An ultracentrifuge stops a run that is too fast by counting marks under the rotor's foot with a photocell. This part carries the marks. Datum: the spin axis and the floor of the foot's recess, which is 40 mm across and 0.9 mm deep. A central hole for the drive hub opens through that floor, 27 mm across, and must stay free. The photocell reads between 15 and 19 mm radius and needs 28 dark and 28 bright sectors of equal width. The rotor is set down on its foot, so nothing may stand out of the recess. It turns at 32,000 rpm in vacuum, and is washed, wiped with ethanol and autoclaved at 121 °C. We need 500 a year.

Bright aluminium gives the light sectors for nothing, so I only have to make the dark ones. The disk is cut by laser from 0.5 mm sheet of 1050-H14, and the same laser sinks 28 sectors 0.3 mm deep. Each is about 6.4 degrees wide on a 12.9 degree pitch, so dark and bright are equal. Their contrast is to be tested. Marks cut into the metal outlast wiping and the autoclave better than print.

Soft sheet is strong enough: at 32,000 rpm the ring's own pull makes about 11 MPa at its bore. The outside is 39.6 mm, which drops into the recess with 0.2 mm all round, and the recess wall backs it against any sideways creep. The bore is 28 mm, 0.5 mm clear of the hub's opening on each side. Glued to the floor, the marked face lies about 0.4 mm inside the foot, safe from the bench.

CAD program (CadQuery, mm):

```python
"""Overspeed disk, drawn upside down: z = 0 is the glued face, on the recess's floor, and the marked face is up."""

from math import radians, tan
import cadquery as cq

DISK_R, DISK_BORE_R, DISK_T = 19.8, 14, 0.5
SECTORS, SECTOR_IN, SECTOR_OUT, SECTOR_DEPTH = 28, 15, 19, 0.3

disk = cq.Workplane("XY").circle(DISK_R).circle(DISK_BORE_R).extrude(DISK_T)

spread = tan(radians(90 / SECTORS))
sector = (
    cq.Workplane("XY", origin=(0, 0, DISK_T))
    .polyline([
        (SECTOR_IN, -SECTOR_IN * spread), (SECTOR_OUT, -SECTOR_OUT * spread),
        (SECTOR_OUT, SECTOR_OUT * spread), (SECTOR_IN, SECTOR_IN * spread),
    ])
    .close()
    .extrude(-SECTOR_DEPTH)
    .val()
)
sectors = (
    cq.Workplane("XY")
    .polarArray(0, 0, 360, SECTORS)
    .eachpoint(lambda loc: sector.moved(loc))
)

result = disk.cut(sectors)
```
